The customer wants its name and filling instructions on the outside of the robot's water tank, where the user sees them when taking the tank out.

The place is the right half of the tank's curved rear face. Measured at mid height its radius is 149.6 mm, and it leans inward by 0.6° towards the top. The free field is 111 mm long round the curve, between the latch's recess and the tank's end, and 44 mm high. The tank is polycarbonate. It slides out of a body of 150 mm radius, and nothing may stand out past that.

Expect wet hands, drips and wiping every day. Artwork comes from the customer and may change, so the blank must stay the same. Plan for 100,000 a year.

Printed film suits artwork that changes, since the tank's mould stays as it is. PET film with adhesive stands water and wiping, and a steel-rule die cuts it flat.

At 0.2 mm thick it reaches a radius of 149.8 mm at mid height and just under the body's 150 at its lower edge. It is 102 x 36 mm, which leaves about 9 mm over the length of the field and 8 mm over its height for placing it by hand. The corners have a 3 mm radius, because a sharp corner is the first to lift under a wet thumb.

The face is slightly conical. Over 36 mm of height the radius changes by 0.4 mm, so the two long edges differ by only 0.3 mm, and a plain rectangle can be laid round it without a crease.

The part in CadQuery (millimetres):

```python
"""Tank label. Left blank. It lies round z, with its middle on +x."""

import math
import cadquery as cq

DRAFT = 0.6
WALL = 2
R = 150
FLOOR = 14
TANK_R = 149.8
LABEL_Z = 38.3
LABEL_L = 102
LABEL_H = 36
LABEL_T = 0.2


def slope(height):
    """How far a drafted wall leans over this height."""
    return abs(height) * math.tan(math.radians(DRAFT))


TANK_Z = FLOOR + WALL
LABEL_R = TANK_R - slope(LABEL_Z - TANK_Z) + 0.02

half = LABEL_R * math.sin(LABEL_L / 2 / LABEL_R)
blank = cq.Workplane("YZ").rect(2 * half, LABEL_H).extrude(2 * R).edges("|X").fillet(3)

label = (
    cq.Workplane("XY")
    .circle(LABEL_R + LABEL_T)
    .circle(LABEL_R)
    .extrude(LABEL_H, both=True)
    .intersect(blank)
)

result = label
```
